- Closes one side of a benchtop instrument's case and ties its rails into a frame. It is seen from outside.
- Datum: y runs back from the foot of the sloping front, z up from the bench.
- Front panel: its outer face leans back 15° through y 0, z 5.
- Rear panel: outer face at y 256. Top sheet: upper face at z 139. Base: z 10 to 15. Their cut edges should not show.
- Rails end on the plate's inner face or lie along it, with M3 threads at (y, z): (70, 20), (190, 20), (72, 133), (192, 133), (15.0, 10.8), (46.1, 126.7), (243, 13), (243, 133), (229, 133).
- Cooling air enters under the base.
- Loads: half of a 7 kg machine when lifted, 35 N; and 1.03 N·m from a knocked lid, through the last two threads.
- Solvent drops and daily wiping.
- 200 a year, left and right together.

The plate's outline follows its neighbours. The front edge lies in the panel's 15° plane. The top at z 140 stands 1 mm above the top sheet, and the rear edge at y 258 stands 2 mm behind the panel, so both hide the cut edges. The lower edge at z 5 covers the base's edge and leaves 5 mm above the bench for air.

Strength doesn't set the thickness. The lid's 1.03 N·m on two screws 14 mm apart is about 74 N each, and on a 3 mm screw in 4 mm of plate that is 6 MPa.

I cut it by laser from 5052-H32, which resists corrosion well, then brush it. The nine 3.4 mm holes are plain, without countersinks, so the plate has no hand and one drawing serves both sides. The lowest hole lies 5.8 mm above the edge, enough for a 7 mm screw head. Corners are rounded 0.5 mm. Hands lift the machine by the edges of both faces and wipe along them. The laser leaves these edges sharp and brushing the faces doesn't break them, so I break them 0.3 mm all round before the plate is brushed.

CAD program (OpenSCAD, mm):

```openscad
// Side plate, drawn flat: x is the brief's y, y is its z, and z is the thickness.

$fn = 96;

CLEAR_3 = 3.4;  // clearance hole
CORNER_R = 0.5;
EDGE = 0.3;  // break along the edges of both faces, made before brushing
CASE_D = 258;
CASE_H = 135;
CASE_Z = 5;
LEAN = 15;
SIDE_T = 4;
PANEL_T = 2;
PANEL_H = 130;
PANEL_V = 4.5;
DECK_Z = 139;
DECK_T = 1;
DECK_UNDER = DECK_Z - DECK_T;
REAR_Y = 256;  // outside of the rear panel
REAR_Z = DECK_UNDER - PANEL_H;
RAIL = 10;
CROSS_END = 11;
HINGE_RAIL_ENDS = [CROSS_END, 25];
RAIL_SIDE_SCREWS = [-60, 60];
BASE_RAIL_Y = 130;
DECK_RAIL_Y = 132;
FOOT_H = 10;
BASE_T = 5;
BASE_TOP = FOOT_H + BASE_T;

// point at v up the leaning front and depth into the case
function front(v, depth) = [
    v * sin(LEAN) + depth * cos(LEAN),
    CASE_Z + v * cos(LEAN) - depth * sin(LEAN)
];

BASE_RAIL_AT = [BASE_RAIL_Y, BASE_TOP + RAIL / 2];
DECK_RAIL_AT = [DECK_RAIL_Y, DECK_UNDER - RAIL / 2];
SIDE_SCREWS = [
    for (at = [BASE_RAIL_AT, DECK_RAIL_AT], dy = RAIL_SIDE_SCREWS) at + [dy, 0],
    for (v = [RAIL / 2, PANEL_H - RAIL / 2]) front(PANEL_V + v, PANEL_T + CROSS_END),
    [REAR_Y - PANEL_T - CROSS_END, REAR_Z + RAIL / 2],
    for (end = HINGE_RAIL_ENDS) [REAR_Y - PANEL_T - end, DECK_UNDER - RAIL / 2]
];

top = CASE_Z + CASE_H;

module outline(inset = 0) {
    offset(r = CORNER_R - inset)
        offset(delta = -CORNER_R)
            polygon([
                [0, CASE_Z],
                [CASE_D, CASE_Z],
                [CASE_D, top],
                [CASE_H * tan(LEAN), top]
            ]);
}

difference() {
    hull() {  // the inset outline reaches both faces, the full one stops EDGE short of them
        linear_extrude(height = SIDE_T)
            outline(EDGE);
        translate([0, 0, EDGE])
            linear_extrude(height = SIDE_T - 2 * EDGE)
                outline();
    }
    for (at = SIDE_SCREWS)
        translate([at[0], at[1], -1])
            cylinder(h = SIDE_T + 2, d = CLEAR_3);
}
```
